A slowly turning display wheel hangs on a spindle in two 6002 bearings (15 x 32 x 9). Design the piece that keeps their outer rings apart.

From the lower bearing's seat upward: lower ring 0 to 9 mm, upper ring 70 to 79, and a circlip from 79.3. The inner rings are clamped on a spacer 61 mm long and 20 mm across. The housing's bore is 32.02 mm at the seats and 32.6 between them. The piece goes in from above, through the upper seat.

The wheel's weight rests on the lower seat. An attendant may push the wheel up with 100 N. The upper bearing takes that to the circlip, but the piece must bear it too, in case worn bearings let the outer rings close on it. The balls mustn't be preloaded by the stack. Dry, 5.6 rpm, 500 a year.

The length matters most. The inner spacer is 61 mm, so this one is 60.8 mm: if it were longer than the inner one, it would push the outer rings apart and load the balls. The upper ring then has a little freedom under the circlip.

The outside is 31.6 mm, which slides through the 32.02 mm seat with 0.2 mm a side. The bore is 28 mm, so the tube bears on the outer rings' faces and stays 4 mm clear of the inner spacer.

Stress is no issue: even the whole 100 N on a ring of 168 mm² is 0.6 MPa. That allows aluminium 6061, skimmed from drawn tube and faced at both ends in the lathe. The faces must be square, since a tilted ring would make a bearing run rough. The edges are tumbled, so no burr gets into the bearings.

The model, in FreeCAD:

```python
"""Outer spacer. z = 0 is its lower end, which lies 9 mm above the lower bearing's seat."""

import FreeCAD as App
import Part
from FreeCAD import Vector

BEARING_W = 9
BEARING_SPAN = 70
OUTER_SPACER_D, OUTER_SPACER_BORE, OUTER_SPACER_L = 31.6, 28, BEARING_SPAN - BEARING_W - 0.2  # shorter than the inner one, so that the balls are not preloaded


def ring(outer, bore, lo, hi):
    base = Vector(0, 0, lo)
    return Part.makeCylinder(outer / 2, hi - lo, base).cut(Part.makeCylinder(bore / 2, hi - lo, base))


result = ring(OUTER_SPACER_D, OUTER_SPACER_BORE, 0, OUTER_SPACER_L)
Part.show(result)
```
